We need the lower half of the clamp that holds a quadcopter arm's 35 mm tube between two body plates. An upper half closes over it.

Measure from the aircraft's centre along the tube's axis. The lower plate's face is 23 mm below that axis. M4 screws come through the plate, and others down through the upper half, on the same lines: 84 and 147 mm out, 24 mm to each side. The plate has holes for 5 mm dowels under the axis at both distances, and the tube has one at 84 mm. A cover on the tube bears against the clamp's outer end at 153 mm. Two M4 button heads, 7.6 mm wide and 2.2 mm high, stand on the plate within the clamp's length: one 121.3 mm out and 13.1 mm to one side, the other 130.5 mm out and 22.3 mm to the same side. Which side that is changes from arm to arm. On the opposite side a bracket on the plate comes within 29.9 mm of the axis.

At full thrust the tube pushes down with 1.7 kN at 84 mm and up with 1.9 kN at 147 mm. The plates are thin and shouldn't take this shear. We make 1,200 a year, and as many upper halves of the same section.

With the upper halves, 2,400 pieces a year share one section, which pays for an extrusion die. I saw it to 75 mm in 6061-T6, then bore, drill and mill it.

Two seats, each 12 mm long, sit at the load points. Thrust presses the tube with at most 1,900 / (35 x 12) = 4.5 MPa, at the upper half's outer seat. The screws' squeeze comes on top: at 1.5 N m an M4 screw pulls about 1.5 / (0.2 x 0.004) = 1,875 N, and the two at a seat add 3,750 / (35 x 12) = 8.9 MPa, which makes 13.4 MPa. Between them I open a window and leave a rail 2.5 mm thick and 22.5 mm high on each side. The window also makes room for the screw heads on the plate, and clears the nearer one by 26.5 - 22.3 - 3.8 = 0.4 mm, so the rails can't grow inward. The shear between the seats is 1,725 N. With four rails in the two halves, each takes 431 N over 51 mm, and bends at 431 x 25.5 / 211 = 52 MPa.

The half stops 0.5 mm short of the tube's axis. With its partner that leaves a 1 mm gap, so the screws squeeze the tube and not each other. The M4 threads run right through and serve screws from both sides. Dowel bores are 4.97 mm for a press fit, and open into the seats so that the inner dowel can key the tube.

The model, in FreeCAD:

```python
"""Lower clamp.

z runs outward along the tube's axis, from 78 mm off the aircraft's centre; y points down, to the lower plate.
"""

import FreeCAD as App
import Part
from FreeCAD import Vector

BAY_H = 46  # between the plates
CLAMP_RADII = (84, 147)  # a root clamp has two seats in line
CLAMP_W, CLAMP_T, CLAMP_PITCH, CLAMP_RAIL, CLAMP_WINDOW_R = 58, 12, 48, 2.5, 5.5
CLAMP_GAP = 1  # the halves stay apart, so that their screws squeeze the tube
CLAMP_L = CLAMP_RADII[1] - CLAMP_RADII[0] + CLAMP_T
PIN_BORE = 4.97
TUBE_D = 35


def rod(diameter, length, at=(0, 0, 0), along=(0, 0, 1)):
    """A drill's or a bore's room, from `at` along a direction."""
    return Part.makeCylinder(diameter / 2, length, Vector(*at), Vector(*along))


CLAMP_SEATS = [(0, 0, z) for z in (CLAMP_T / 2, CLAMP_L - CLAMP_T / 2)]
CLAMP_HOLES = [(side * CLAMP_PITCH / 2, 0, z) for side in (-1, 1) for _, _, z in CLAMP_SEATS]
hole = 4

clamp = Part.makeBox(CLAMP_W, (BAY_H - CLAMP_GAP) / 2, CLAMP_L, Vector(-CLAMP_W / 2, CLAMP_GAP / 2, 0))
clamp = clamp.cut(rod(TUBE_D, CLAMP_L))
clamp = clamp.makeFillet(0.5, [e for e in clamp.Edges if e.BoundBox.ZLength > CLAMP_L / 2])

window = Part.makeBox(
    CLAMP_W - 2 * CLAMP_RAIL,
    BAY_H / 2,
    CLAMP_L - 2 * CLAMP_T,
    Vector(-CLAMP_W / 2 + CLAMP_RAIL, 0, CLAMP_T),
)
window = window.makeFillet(
    CLAMP_WINDOW_R,
    [e for e in window.Edges if e.BoundBox.XLength < 0.01 and e.BoundBox.ZLength < 0.01],
)

cuts = [window]
for spot in CLAMP_HOLES:
    cuts.append(rod(hole, BAY_H / 2, spot, (0, 1, 0)))
for spot in CLAMP_SEATS:
    cuts.append(rod(PIN_BORE, BAY_H / 2, spot, (0, 1, 0)))
for tool in cuts:
    clamp = clamp.cut(tool)

result = clamp.removeSplitter()
Part.show(result)
```
